Four bolts hold a servo motor's aluminium frame together from end to end. Measure from the face under the head.

- A serrated washer, 9 × 5.3 × 0.6, lies under the head.
- The bolt passes 5.5 mm holes as far as 115.6 mm, where an M5 thread in cast aluminium begins. That thread ends at 131.6 mm in the motor's mounting face, and nothing may stand out there.
- The head must stay inside the washer's edge, with a hexagon socket for a key from behind.
- The shaft's side load adds up to 0.5 kN to one bolt.
- In service the frame warms by 80 K, bolts included.
- The heads are exposed to coolant and are painted with the motor.
- 80,000 a year.

Aluminium grows more than steel, so a warm frame stretches its own bolts. Over 80 K the difference is 0.09% of the length, which adds up to 2.9 kN to whatever the bolt was tightened to. The 0.5 kN from the shaft is small beside it. In the M5 thread the heat alone is about 200 MPa, so I harden 23MnB4 to class 10.9 to keep room for the preload.

The bolt is 130 mm long, which ends it 1.6 mm short of the mounting face. The thread is 22 mm long, so it covers the whole engagement, and about 13 mm of full thread bears in the soft casting.

At this number it is headed from wire and the thread is rolled. The shank is 4.5 mm, the thread's pitch diameter, so rolling raises the crests without any cutting. The head is 8.5 mm across and 5 mm high, with a 4 mm socket and a straight knurl.

CAD program (build123d, mm):

```python
"""Tie bolt."""

from build123d import *

TIE_L, TIE_THREAD_L, TIE_WIRE = 130, 22, 4.5  # M5, rolled on a pitch-diameter shank


def outline(corners, plane=Plane.XY):
    """A closed outline through (x, y) or (x, y, corner radius)."""
    with BuildSketch(plane) as sketch:
        with BuildLine():
            Polyline(*[c[:2] for c in corners], close=True)
        make_face()
        for x, y, r in (c for c in corners if len(c) > 2):
            fillet(sketch.vertices().sort_by_distance((x, y, 0))[0], r)
    return sketch.sketch


def section(corners):
    """A half section (radius, z) to revolve about z."""
    return outline(corners, Plane.XZ)


def facing(z, down=False):
    return Plane((0, 0, z), x_dir=(1, 0, 0), z_dir=(0, 0, -1 if down else 1))


TIE_HEAD_D, TIE_HEAD_H, TIE_KEY, TIE_SOCKET = 8.5, 5, 4, 2.75  # as ISO 4762
KNURL_FROM, KNURL_DEPTH, KNURL_LINES = 0.8, 0.12, 40
TIE_HEAD = [(0, TIE_HEAD_H), (TIE_HEAD_D / 2 - 0.5, TIE_HEAD_H), (TIE_HEAD_D / 2, TIE_HEAD_H - 0.5), (TIE_HEAD_D / 2, 0), (TIE_WIRE / 2 + 0.2, 0), (TIE_WIRE / 2, -0.2)]
TIE_TIP = [(TIE_WIRE / 2, 0.6 - TIE_L), (TIE_WIRE / 2 - 0.35, -TIE_L), (0, -TIE_L)]

r, run_out = 5 / 2, TIE_THREAD_L - TIE_L
with BuildPart() as part:
    revolve(section([*TIE_HEAD, (TIE_WIRE / 2, run_out), (r, run_out), (r, 1 - TIE_L), *TIE_TIP[1:]]), Axis.Z)
    with BuildSketch(facing(TIE_HEAD_H)):
        RegularPolygon(TIE_KEY / 2, 6, major_radius=False)
    extrude(amount=-TIE_SOCKET, mode=Mode.SUBTRACT)
    with BuildSketch(facing(KNURL_FROM)):  # straight knurl
        with PolarLocations(TIE_HEAD_D / 2, KNURL_LINES):
            RegularPolygon(2 * KNURL_DEPTH, 3)
    extrude(amount=TIE_HEAD_H, mode=Mode.SUBTRACT)

result = part.part
```
